- Stiffens the rear part of a thin cover plate beside a vehicle's track, so that a person leaning on its upper edge doesn't fold it.
- Datum: the centre of the M12 bolt that holds the plate there, in mm.
- The plate is 2 thick aluminium. Its free edge is 275 from the bolt, and a rubber trim grips the last 6.5.
- The bolt passes through plate and rib into a 30 diameter standoff, whose length will be cut to suit.
- Wheels turn 26 behind the plate's back.
- Load: 500 N pushed inward at the free edge.
- No fixing may show on the plate's outside except the bolt.
- Mud and rain; 120 a year.

On its own the plate has no chance: even if a 200 mm width worked, 2 mm of sheet would see nearly 1,000 MPa. The push has to travel to the bolt through something deeper.

I take 30 x 12 mm flat bar in 6061-T6. The standoff supports it up to 15 mm from the bolt, so the lever is 260 mm and the moment 130 N m. The bar's modulus of 720 mm³ gives 181 MPa, below its yield, before counting the plate's help. At the hole the moment has largely passed into bolt and standoff.

The bar is sawn to 260 mm, from 20 mm behind the bolt to 240 mm in front. That ends it 28 mm short of the trim. Its 12 mm leaves 14 mm to the wheels.

It is bonded to the plate, so nothing shows outside. The one 15 mm hole gives the M12 bolt room for the hull's welding errors.

The model, in build123d:

```python
"""Rear rib."""

from build123d import *

PLATE_HOLE = 15
PLATE_RIBS, PLATE_RIB_W, PLATE_RIB_T = [(478, 125), (340, 90), (240, 80)], 30, 12  # from each bolt: length, direction
length = PLATE_RIBS[2][0]

with BuildPart() as rib:
    with Locations((-PLATE_RIB_W / 2 - 5, 0, 0)):
        Box(length + PLATE_RIB_W / 2 + 5, PLATE_RIB_W, PLATE_RIB_T, align=(Align.MIN, Align.CENTER, Align.CENTER))
    Hole(PLATE_HOLE / 2)

result = rib.part
```
